- Job: the straight length between shoulder and elbow of a palletizing robot arm.
- Each end is bonded into a socket with a bore of 120.4 mm, 40 mm deep. The floors of the two sockets are 574 mm apart.
- Two opposite 6 mm pins cross each socket, 22 mm from its floor. All four lie in one plane and set the ends' angle to each other.
- An 8 mm air tube and three thin cables run inside.
- Holding a load, it bends with 730 N m at the lower end and 410 N m at the upper. In a hard stop the lower end sees 1050 N m, with about 200 N m of twist.
- The wrist lies 970 mm beyond the upper end. This tube may let it sag 3 mm at most.
- It moves with the arm, so every gram counts; 150 a year.

Sag, not strength, sets the wall. The sockets fix the outside at 120 mm, with 0.4 mm for glue. With a 4 mm wall the second moment of area is 2.45 million mm⁴, and summing the bending along the tube gives about 2.5 mm of sag at the wrist. A 3 mm wall would give 3.2 mm, over the limit.

The hard stop then causes only 1050 N m / 40.9 cm³ = 26 MPa. The tube weighs 2.3 kg in 6061-T6, and the 112 mm bore leaves the lines plenty of room.

Drawn tube is straight and round enough for a bonded joint, so the outside isn't machined. It is sawn to 574 mm. The 6 mm pin holes, 22 mm from each end, are drilled in one jig that serves both ends, so the sockets can't end up turned against each other. It is painted black, except for the last 40 mm at each end: they are masked, because glue on paint holds no better than the paint.

CAD program (CadQuery, mm):

```python
"""Upper arm tube."""

import cadquery as cq

UPPER_ARM = 850
UPPER_TUBE = 120
UPPER_WALL = 4
FLARE = 50
SOCKET = 40
LINK_PIN = 6
LINK_PIN_Z = 32
NECK_M = 128
UPPER_TUBE_L = UPPER_ARM - 2 * (NECK_M + FLARE - SOCKET)


def pin_bores(tube, *heights):
    """Radial holes for the spring pins, through a socket or its tube."""
    return (
        cq.Workplane("YZ")
        .pushPoints([(0, z) for z in heights])
        .circle(LINK_PIN / 2)
        .extrude(tube / 2 + 6, both=True)
    )


tube = UPPER_TUBE
wall = UPPER_WALL
length = UPPER_TUBE_L
end = LINK_PIN_Z - (FLARE - SOCKET)

result = (
    cq.Workplane("XY")
    .circle(tube / 2)
    .circle(tube / 2 - wall)
    .extrude(length)
    .cut(pin_bores(tube, end, length - end))
)
```
